A permanent pivot is needed between a bolt cutter's adjuster link and the handle's tongue. It is fitted once, before painting, and never removed. Quantity: 10,000 a year.

From the link's front face:
- front cheek, 0 to 7.85 mm, bored 10.1 mm;
- slot, 16.3 mm wide, holding the tongue, which is 16 mm thick and bored 10.1 mm;
- rear cheek, 24.15 to 32 mm, bored 8.1 mm.

The tongue must still turn a few degrees by hand after fitting, so the cheeks must not be squeezed onto it. In the hardest cut the pivot carries up to 20 kN sideways, shared by the cheeks. Both outer faces are open for tooling.

This is a stepped rivet, cold headed in 23MnB4 and left soft so that its end can be formed. A 10 mm shank fills the front cheek and the tongue. An 8 mm tenon passes the rear cheek and is spun into a head 12 mm across and 3.5 mm high. Only the tenon is upset, so the shank doesn't swell and jam the tongue.

The manufactured head, 14 mm across, seats on the front face. If the shoulder also touched the rear cheek, two seats would compete. I make the shank 23.95 mm long, 0.2 mm short of that cheek. Even if forming draws the cheeks in by the whole 0.2 mm, the tongue keeps 0.1 mm of its 0.3 mm of side play.

The tenon is the weakest section: 10 kN on 50 mm² is 200 MPa in shear.

CAD program (CadQuery, mm):

```python
"""Link rivet."""

import cadquery as cq

SLOT_W = 16.3
BOSS_T = 32
RIVET_HEAD = (14, 4.8)
RIVET_D, TENON_D, TENON_HEAD = 10, 8, (12, 3.5)  # only the tenon is upset
RIVET_RELIEF = 0.2
LINK_T = BOSS_T
RIVET_SHANK = (LINK_T + SLOT_W) / 2 - RIVET_RELIEF

(d, h), (tail_d, tail_h), shoulder = RIVET_HEAD, TENON_HEAD, -RIVET_SHANK


def dome_radius(diameter, height):
    """Sphere radius of a domed head."""
    return ((diameter / 2) ** 2 + height**2) / (2 * height)


rivet = (
    cq.Workplane("XZ")
    .moveTo(0, h)
    .radiusArc((d / 2, 0), dome_radius(d, h))
    .lineTo(RIVET_D / 2, 0)
    .lineTo(RIVET_D / 2, shoulder)
    .lineTo(TENON_D / 2, shoulder)
    .lineTo(TENON_D / 2, -LINK_T)
    .lineTo(tail_d / 2, -LINK_T)
    .radiusArc((0, -LINK_T - tail_h), dome_radius(tail_d, tail_h))
    .close()
    .revolve(360, (0, 0, 0), (0, 1, 0))
)

result = rivet
```
